In a robot's counterbalance, oil pulls a piston inward, and this rod passes the pull to an eye on the arm.

Measure from the eye's flat end face, back along the rod.

- The piston's seat bottoms at 445 mm. It is 15 mm deep, 45.06 in diameter, and has an O-ring inside. An M20 screw comes through it and reaches 35 mm into the rod.
- Seal, wiper and guide are for a 45 mm rod. With the rod fully in, the wiper's outer edge is 19.9 mm from the eye's face. The stroke is 312 mm.
- An M24 stud, 26 mm in the rod, holds the eye and is tightened to 150 kN; the rod must take a spanner.
- The seals go on over the rod's ends.
- Pull up to 103 kN, never a push.
- Weld dust settles on the rod.
- 500 a year.

The rod is only ever pulled, so buckling doesn't matter and the seals' 45 mm sets the diameter. Dust under a wiper scratches soft steel. I use hardened shaft steel, turn the ends, and give the running surface 20 µm of hard chrome.

The spanner flats must never reach the wiper. They sit on a neck 40 mm in diameter and 14 long, 36 across flats. With the 5 mm lead behind it, the neck takes 19 of the 19.9 mm free.

The stud's hole makes the neck hollow. About 757 mm² remains, and 150 kN presses it with 198 MPa, well within this steel.

Both ends of the 45 mm part taper by 1.8 mm over 5 mm. That is 20°, so the seals and the piston's O-ring slide on without being cut. The threads are 42 mm deep for the M20 and 31 for the M24, so neither bottoms.

CAD program (FreeCAD, mm):

```python
"""Piston rod. A spanner on the neck's flats tightens the eye's stud to 150 kN; the rod then turns in the barrel to line the eye up.
z = 0 is the end in the piston's seat; the eye's flat end face lies at z = 445."""

import math
import FreeCAD as App
import Part
from FreeCAD import Vector

PITCH = {20: 2.5, 24: 3}
STUD = 52
ROD_NECK, ROD_FLATS = (40, 14), 36
ROD_D = 45
SEAL_LEAD = (1.8, 5)
ROD_LENGTH = 445


def up(z):
    return Vector(0, 0, z)


def tapped(place, direction, m, depth):
    """A tapped hole's thread, core and drill point, from its mouth along a direction."""
    r, runout = (m - PITCH[m]) / 2, 3 * PITCH[m]
    thread = Part.makeCylinder(m / 2, depth, place, direction)
    core = Part.makeCylinder(r, runout, place + direction * depth, direction)
    point = Part.makeCone(r, 0, 0.6 * r, place + direction * (depth + runout), direction)
    return thread.multiFuse([core, point])


ROD_HOLES = [tapped(up(0), up(1), 20, 42), tapped(up(ROD_LENGTH), up(-1), 24, STUD / 2 + 5)]

r, (drop, lead), neck, shoulder = ROD_D / 2, SEAL_LEAD, ROD_NECK[0] / 2, ROD_LENGTH - ROD_NECK[1]

# The neck, with its two flats
y = ROD_FLATS / 2
x = math.sqrt(neck**2 - y**2)
a, b = Vector(x, -y, shoulder), Vector(x, y, shoulder)
c, d = Vector(-x, y, shoulder), Vector(-x, -y, shoulder)
neck_profile = Part.Wire([
    Part.Arc(a, Vector(neck, 0, shoulder), b).toShape(),
    Part.LineSegment(b, c).toShape(),
    Part.Arc(c, Vector(-neck, 0, shoulder), d).toShape(),
    Part.LineSegment(d, a).toShape(),
])

rod = Part.makeCone(r - drop, r, lead).multiFuse([
    Part.makeCylinder(r, shoulder - 2 * lead, up(lead)),
    Part.makeCone(r, r - drop, lead, up(shoulder - lead)),
    Part.Face(neck_profile).extrude(up(ROD_NECK[1])),
]).removeSplitter()

for hole in ROD_HOLES:
    rod = rod.cut(hole)

result = rod
Part.show(result)
```
